- Cushions the steel end-stop pins of a robot's shoulder, so that they don't strike metal to metal.
- Each pin is 16 mm in diameter and stands 30 mm out of its face. Its first 2 mm is a cone from 20 mm down to 16.
- Pins on the fixed and the moving link face each other on a 110 mm radius. Their faces are 43 mm apart, so the pins overlap by 17 mm.
- At the end of working travel the pins' centres are 30.6 mm apart. Nothing may touch there.
- In a fault the drive presses them together with up to 13.6 kN; the steel pins bear that load.
- Oil mist and weld dust, 0 to 45 °C.
- It must stay on its pin by itself, and be replaceable by hand.
- 1,800 a year, three to a robot.

A plain ring does this job, so it is cut off polyurethane tube, which needs no mould and withstands oil and pinching.

The outside is 28 mm, and 28.3 mm once the ring is stretched over its pin. Two buffers then touch when the pins' centres are 28.3 mm apart, 2.3 mm after the end of working travel. Each puts about 6 mm of polyurethane round its pin, so some 12 mm lies between the steel. Polyurethane bulges but keeps its volume, so only part of that is travel, and the pins take the load through what is left.

The bore is 15.5 mm. Stretched 0.5 mm over the pin, the ring grips without glue or a groove, and a worn one can be pulled off.

It is 27 mm long. It starts above the cone at the pin's root and ends 1 mm short of the pin's tip, so it covers all but the last millimetre of the overlap with the opposite pin.

The model, in OpenSCAD:

```openscad
// Stop buffer.

$fn = 96;

// the pin; long is from the face that it stands out of, at z = 0
bush_d = 16;
bush_shank = 20;
bush_long = 30;

BUFFER_D = 28;
BUFFER_STRETCH = 0.5;

eps = 0.01;

// The height of the cone at the pin's root.
bush_root = (bush_shank - bush_d) / 2;

// Its bore, and where it begins and ends on its bush.
inside = bush_d - BUFFER_STRETCH;
low = bush_root;
high = bush_long - 1;

module rod(diameter, low, high) {
    translate([0, 0, low])
        cylinder(d = diameter, h = high - low);
}

module buffer() {
    difference() {
        rod(BUFFER_D, low, high);
        rod(inside, low - eps, high + eps);
    }
}

buffer();
```
